This is the right end of a generator's moulded outdoor case, 349 mm wide. From the case's middle and the ground, it meets the top at x = 160, side covers by screws at x/z = 225/361 and 248.5/112, and the base by bolts at x = 216, y = ±95, z = 33.5. A tow handle folds against it. Its arms are 23 mm wide with inner faces at y = ±147; they turn 100° about x = 200, z = 402, and their 15 mm wide heels must stop here, 60 mm below the pivot. The handle takes 250 N at 346 mm from the pivot. Each pivot screw has a 10 mm shoulder and a 16 mm head and ends in a steel bracket, which an M6 bolt fixes behind this wall at x = 238, y = ±130, z = 378. The inner half of a carrying grip is fixed at x = 203, z = 412, y = 0 and ±70, and brings 430 N upward. Alternator air arrives at y −137 to 6, z 136 to 331. A 114 x 234 mm exhaust grille is centred at y = 83, z = 220, with screws at y = 42 and 124, z = 97.5 and 341.8. Quantity: 50,000 yearly.

Two loads and two air streams meet in one wall. It is injection moulded in PP, 3 mm thick, with three slides for the flanks, the cross holes and the upper hand opening.

Each arm folds into a channel 19 mm deep and 25 to 26 mm wide, as its draft opens it outward. The pivot's holes go through both channel walls, so the screw is held on each side of the arm. At 250 N each heel pushes with 250 x 346 / (2 x 60) = 720 N. Two ribs behind the channel, 2.6 mm thick at their tips, meet it, with 720 / (2 x 2.6 x 15) = 9 MPa on their edges. The channel's walls run on inward as ribs, and another rib stands at each end of the carrying grip.

The louvres match across the end, but in this shell only the upper nine rows of two columns are open, for the alternator's air. The others are blind. The edges of the openings are the most stressed places and need a load test.

CAD program (build123d, mm):

```python
"""Right shell."""

import math
from functools import cache
from build123d import *

WALL, MID_WALL = 3, 1.7
DRAFT = 1
HALF = 174.4  # half the width of base, top and end shells
CLIP = 0.6  # sheet of the cage nuts, and so the seam beside the covers
MIDDLE = 227  # half height
PROFILE = [(-195, 15, 0), (-20, 15, 0), (175, 15, 0), (250, 46, 46), (279, 110, 81), (283, 170, 90), (268, 314, 101), (249, 384, 116), (190, 426, 168), (105, 432.5, 180), (-45, 423.5, 185),
           (-90, 424.5, 171), (-195, 436, 180), (-256, 401, 245), (-286, 215, 270), (-265, 60, 288)]  # (x, z, heading)
SEAM_RIGHT = 160  # top and end leave their moulds different ways, so a seam crosses here
LUG, LUG_W, LUG_TIP = 3.2, 22, 9  # lugs for the cage nuts: thickness, width, hole to free edge
RIGHT_SCREWS = [(225, 361), (248.5, 112)]
HAND_R = 2.5
POCKET_Z = 354
POCKET_HALF = 112
GRIP_X, GRIP_Z, GRIP_SCREWS = 196, 406, (-70, 0, 70)
CHEEK, CHEEK_Y = [(172, 440), (172, 421), (205, 402), (252, 345), (280, 345), (280, 440)], (117, 118.5)  # a rib at each end of the right carrying grip
LOUVRE_Z, LOUVRE_PITCH, LOUVRES, LOUVRE_DEEP = 104, 13.6, 17, 8
LOUVRE_COLUMNS = [(-138, -86), (-83, -30), (-27, 20)]
OPEN_COLUMNS, OPEN_FROM, BLIND_DEEP = 2, 8, 5.5  # the upper rows of two columns let the alternator's air out; the other louvres are blind
GRILLE_Y = (26, 140)
GRILLE_SCREWS = [(y, z) for y in (42, 124) for z in (97.5, 341.8)]
END_WALL, END_SILL = 216, 90
END_BOLT_Y, LEFT_BOLT, RIGHT_BOLT = 95, (-258, 99), (END_WALL, 33.5)
PIVOT = (200, 402)
HEEL, HEEL_W, STOP_RIBS = [(-14, -6), (14, -71, 6), (30, -71, 4), (30, -54), (17, -6)], 15, (337, 346)  # from the pivot, handle raised
TOW_GRIP = (238, 58)
ARM_Y, ARM_W, CHANNEL_DEEP = 147, 23, 19
ARM = [(200, 422), (186, 416), (180, 402), (186, 388), (200, 382), (216, 383), (229, 380), (238, 364), (244, 346), (253.5, 302), (263, 235), (266, 165), (262.5, 113), (255, 88),
       (246, 78), (235, 75), (225, 69), (221, 58), (226, 46), (238, 41), (251, 47), (267, 70), (279, 110), (283, 165), (280, 236), (270, 305), (260, 352), (249, 384), (237, 401), (221, 413.5)]
BRACKET_Y = 141.6
BRACKET_SCREW = (238, 130, 378)
CHANNEL_RIB, CHANNEL_RIB_Y = [(186, 380), (216, 369), (216, 335), (263, 180), (280, 180), (280, 380)], [(ARM_Y - 0.8 - WALL, 144.5), (171.9, 180)]  # the channel's walls run on inward


def profile(w, y=0, d=0):
    """Guide points of the profile's stretches, w inside the skin, shrunk by d and lifted to y."""
    ways = [Vector(1, 0).rotate(Axis.Z, heading) for x, z, heading in PROFILE]
    spots = [Vector(x - way.Y * w, z + way.X * w) for (x, z, heading), way in zip(PROFILE, ways)]
    shrunk = lambda p: Vector(p.X * (1 - d / 283), MIDDLE + (p.Y - MIDDLE) * (1 - d / 209), y)
    pairs = zip(spots, ways, spots[1:] + spots[:1], ways[1:] + ways[:1])
    return [[shrunk(p) for p in (a, a + u * (b - a).length * 0.345, b - v * (b - a).length * 0.345, b)] for a, u, b, v in pairs]


def smooth(row):
    return Face(Wire([Edge.make_bezier(*stretch) for stretch in row]))


def skinned(*rows):
    """A solid guided by rows from profile()."""
    return Solid(Shell([smooth(rows[0]), smooth(rows[-1]), *(Face.make_bezier_surface(list(net)) for net in zip(*rows))]))


def rounded(spots, radii):
    """Lines from the first spot to the last, with an arc at each spot between."""
    edges, at = [], spots[0]
    for a, b, c, r in zip(spots, spots[1:], spots[2:], radii):
        u, v = (b - a).normalized(), (c - b).normalized()
        cut = r * math.tan(math.radians(u.get_angle(v) / 2))
        edges += [Edge.make_line(at, b - u * cut), Edge.make_tangent_arc(b - u * cut, u, b + v * cut)] if r else [Edge.make_line(at, b)]
        at = b + v * cut
    return edges + [Edge.make_line(at, spots[-1])]


def shape(points):
    """A face with straight sides; a point's third figure rounds that corner."""
    spots = [Vector(p[0], p[1]) for p in points]
    edges = rounded([spots[-1], *spots, spots[0]], [sum(p[2:]) for p in points])
    return Face(Wire([Edge.make_line(edges[-1] @ 0, edges[0] @ 1), *edges[1:-1]]))


def rect(w, h, r=0, at=(0, 0)):
    return [(at[0] + i * w / 2, at[1] + j * h / 2, *([r] if r else [])) for i, j in ((-1, -1), (1, -1), (1, 1), (-1, 1))]


def pad(outline, z0, z1, draft=0):
    """An outline or face raised from z0 to z1, narrowing by the draft."""
    face = Pos(0, 0, z0) * (shape(outline) if isinstance(outline, list) else outline)
    face = face if face.normal_at().Z * (z1 - z0) > 0 else -face
    return Solid.extrude_taper(face, (0, 0, z1 - z0), draft) if draft else Solid.extrude(face, (0, 0, z1 - z0))


def across(outline, y0, y1):
    """An (x, z) outline carried from y0 to y1."""
    return Plane.XZ * pad(outline, -y0, -y1)


def block(x0, x1, y0, y1, z0, z1):
    return Solid.make_box(abs(x1 - x0), abs(y1 - y0), abs(z1 - z0), Plane((min(x0, x1), min(y0, y1), min(z0, z1))))


def turned(points):
    """An (r, z) outline turned about z."""
    return Solid.revolve(Plane.XZ * shape(points), 360, Axis.Z)


def post(d, z0, z1, draft=0):
    """A round of diameter d at z0 that narrows toward z1 by the draft."""
    return turned([(0, z0), (d / 2, z0), (d / 2 - abs(z1 - z0) * math.tan(math.radians(draft)), z1), (0, z1)])


def place(at, z=(0, 0, 1), x=None):
    """A place whose z axis points along z."""
    return Location(Plane(at, x_dir=x or ((0, 1, 0) if z[0] else (1, 0, 0)), z_dir=z))


SUB = Mode.SUBTRACT
SIDES = (-1, 1)
FRONT = Location(Plane.XZ)
RIGHT_LUGS = [place((x, s * HALF, z), (0, s, 0)) for s in SIDES for x, z in RIGHT_SCREWS]
END_LUGS = [place((x, s * END_BOLT_Y, z), (way, 0, 0), (0, 0, -1)) for way, (x, z) in zip(SIDES, (LEFT_BOLT, RIGHT_BOLT)) for s in SIDES]


@cache
def band(w=0):
    """The case's profile, w inside its skin, right across."""
    return FRONT * skinned(profile(w, -240), profile(w, 240))


@cache
def skin_x(z, side):
    """Where the left or right end's skin lies at a height."""
    return max((v.X for stretch in profile(0) for v in Edge.make_bezier(*stretch).find_intersection_points(Axis((0, z, 0), (1, 0, 0)))), key=lambda x: side * x)


def recess(d, w, deep=60):
    """A screw's recess above its seat at z = 0, grown by w."""
    return post(d + 2 * w + 2 * (deep + w) * math.tan(math.radians(DRAFT)), deep, -w, DRAFT)


def lug(length, hole):
    """A gusseted lug for a cage nut; the screw's side lies on z = 0."""
    def section(x):
        grow, high = (x - 7) * 0.0095, (x + LUG_TIP) * 0.28 + 1
        y0, y1, z0 = LUG_W / 2 - 2.2 - grow, LUG_W / 2 + grow, -LUG - grow
        return Wire.make_polygon([(x, y, z) for y, z in ((-y1, grow), (y1, grow), (y1, z0 - high), (y0, z0 - high), (y0, z0), (-y0, z0), (-y0, z0 - high), (-y1, z0 - high))])
    return Solid.make_loft([section(-LUG_TIP), section(length)], True) - post(hole, -LUG - 1, 1)


def louvres(side, columns, z0, rows, high=12.4):
    """Openings between slats whose tops slope outward, cut from outside."""
    cuts = []
    for k in range(rows):
        z = z0 + k * LOUVRE_PITCH
        x = skin_x(z + LOUVRE_PITCH / 2, side)
        for y0, y1 in columns:
            ends = [Wire.make_polygon([(x + side * out, y, h) for y, h in ((y0 + g, z + low), (y1 - g, z + low), (y1 - g, z + high - g), (y0 + g, z + high - g))])
                    for out, g, low in ((6, 0, 0.4), (0, 0.1, 0.6), (-LOUVRE_DEEP - 3, 0.3, 3))]
            cuts.append(Solid.make_loft(ends, True))
    return cuts


def on_skin(edges):
    return [e for e in edges if not any(band(1).is_inside(e @ t) for t in (0, 0.5, 1))]


RIGHT_BOSSES = [place((GRIP_X + 7, y, GRIP_Z + 6), (-1, 0, 0)) for y in GRIP_SCREWS]
GRILLE_SEATS = [place((round(skin_x(z, 1) - 14), y, z), (-1, 0, 0)) for y, z in GRILLE_SCREWS]


def boss(at, length=30):
    """A boss for a 4.2 tapping screw, from its end to the skin."""
    return at * post(8.6, -length, 0, 0.5) & band(MID_WALL)


def pilot(at):
    return at * post(3.5, 0, -38, 0.55) & band(2.4)


def end_ribs(outline, ys, deep=MID_WALL):
    """An (x, z) outline as a drafted rib on each side of an end shell, up to a depth under its skin."""
    plate = across(outline, -HALF, HALF) & band(deep)
    return [plate & Rot(0, 0, 180 * (outline[0][0] < 0)) * lane(s * ys[0], s * ys[1]) for s in SIDES]


BRACKET_SEATS = [place((BRACKET_SCREW[0] + WALL, s * BRACKET_SCREW[1], BRACKET_SCREW[2]), (1, 0, 0)) for s in SIDES]
GRILLE_HIGH, OPEN_Z = LOUVRES * LOUVRE_PITCH, LOUVRE_Z + OPEN_FROM * LOUVRE_PITCH


def lane(y0, y1, z0=0, z1=450):
    """A strip that widens toward the right end."""
    draft = math.copysign(1.2, y1 - y0)
    return pad([(170, y0), (300, y0 - draft), (300, y1 + draft), (170, y1)], z0, z1)


def heel_slots():
    return [lane(s * (ARM_Y - 0.8), s * (ARM_Y + HEEL_W + 1), PIVOT[1] - 30, PIVOT[1] + 15) for s in SIDES]


def handle_stops(s):
    """Ribs behind the channel, which the heel meets, and the pad that the folded arm rests on."""
    ribs = [Plane.YZ * pad(rect(HALF - ARM_Y + 2, 2.9, 0, (s * (HALF + ARM_Y - 3) / 2, z)), 245, PIVOT[0] + HEEL[2][0] + 0.02, 0.6) & band(CHANNEL_DEEP + 1.5) for z in STOP_RIBS]
    rest = min(x for x, z in ARM if z == TOW_GRIP[1]) - 0.05
    return [*ribs, Plane.YZ * pad(rect(ARM_W - 3, 2.9, 0, (s * (ARM_Y + ARM_W / 2 - 1.5), TOW_GRIP[1])), END_WALL + WALL, rest, DRAFT)]


@cache
def right_form(w):
    hub = [(PIVOT[0] - 22 - w, 450), (PIVOT[0] - 22 - w, PIVOT[1] - 21.5 - w, 14 + w), (300, PIVOT[1] - 24 - w), (300, 450)]
    foot = [(END_WALL + CLIP + WALL - w, 0), (END_WALL + CLIP + WALL - w, END_SILL - 1 + w, 6 + w), (300, END_SILL + 0.5 + w), (300, 0)]
    outer = ARM_Y + ARM_W + 0.5 + 3 * w
    with BuildPart() as form:
        add(band(w))
        if not w:
            add(list(hand_openings()), mode=SUB)
            fillet(on_skin(form.edges(Select.NEW)), HAND_R)
        room = block(END_WALL + CLIP + WALL - w, 300, -200, 200, 0, PIVOT[1] - 10) - band(CHANNEL_DEEP + w) + across(hub, -200, 200)
        add([room & lane(s * (ARM_Y - 0.8 - w), s * outer) for s in SIDES], mode=SUB)
        add(across(foot, -200, 200) & lane(-outer, outer), mode=SUB)
        with Locations(*BRACKET_SEATS):
            add(recess(17.5, w), mode=SUB)
    return form.part


def louvre_field(y0, y1, deep):
    return (band(1) - band(deep)) & (Plane.YZ * pad(rect(y1 - y0, GRILLE_HIGH + 4, 0, ((y0 + y1) / 2, LOUVRE_Z + GRILLE_HIGH / 2)), 290, 240, DRAFT))


def grille_window(play):
    return Plane.YZ * pad(rect(GRILLE_Y[1] - GRILLE_Y[0] - 2 * play, GRILLE_HIGH + 3 - 2 * play, 6, (sum(GRILLE_Y) / 2, LOUVRE_Z + GRILLE_HIGH / 2)), 250, 290, DRAFT)


def hand_openings():
    """The two ways into the hand pocket, from above and from the end."""
    top = pad(rect(80, 2 * POCKET_HALF, 18, (GRIP_X - 40, 0)), 445, 400, DRAFT)
    end = Plane.YZ * pad(rect(2 * POCKET_HALF - 2, GRIP_Z + 1 - POCKET_Z, 14, (0, (GRIP_Z + 1 + POCKET_Z) / 2)), 270, 215, DRAFT)
    return top, end


def pivot_holes(s):
    """The pivot screw bears in both walls of the channel: by its shoulder and by its head."""
    axis = place((PIVOT[0], 0, PIVOT[1]), (0, 1, 0))
    return [axis * post(10.3, s * (BRACKET_Y - 1), s * (HALF + 1)), axis * post(16.3, s * (ARM_Y + ARM_W), s * (HALF + 1))]


with BuildPart() as shell:
    add(right_form(0) & block(SEAM_RIGHT + 0.3, 300, -HALF, HALF, 0, 450) - block(0, END_WALL + CLIP, -200, 200, 0, 100))
    add(right_form(WALL), mode=SUB)
    add(louvre_field(LOUVRE_COLUMNS[0][0] - 2.5, LOUVRE_COLUMNS[-1][1] + 2.5, LOUVRE_DEEP))
    add([cut - band(BLIND_DEEP) for cut in louvres(1, LOUVRE_COLUMNS[:OPEN_COLUMNS], LOUVRE_Z, OPEN_FROM) + louvres(1, LOUVRE_COLUMNS[OPEN_COLUMNS:], LOUVRE_Z, LOUVRES)], mode=SUB)
    add([*louvres(1, LOUVRE_COLUMNS[:OPEN_COLUMNS], OPEN_Z, LOUVRES - OPEN_FROM), grille_window(0), *heel_slots()], mode=SUB)
    add(handle_stops(-1) + handle_stops(1))
    add(end_ribs(CHEEK, CHEEK_Y) + [rib for ys in CHANNEL_RIB_Y for rib in end_ribs(CHANNEL_RIB, ys, CHANNEL_DEEP + 1.5)])
    add([(at * lug(20, 5.8)) & band(CHANNEL_DEEP + 1) & block(0, 300, -HALF, HALF, 0, 450) for at in RIGHT_LUGS])
    add([boss(at) for at in RIGHT_BOSSES + GRILLE_SEATS])
    add([pilot(at) for at in RIGHT_BOSSES + GRILLE_SEATS] + [at * post(5.8, -LUG - 1, 1) for at in RIGHT_LUGS], mode=SUB)
    add([at * post(6.8, 0, 5) for at in END_LUGS[2:]] + [at * post(6.8, -4, 1) for at in BRACKET_SEATS] + pivot_holes(-1) + pivot_holes(1), mode=SUB)

result = shell.part
```
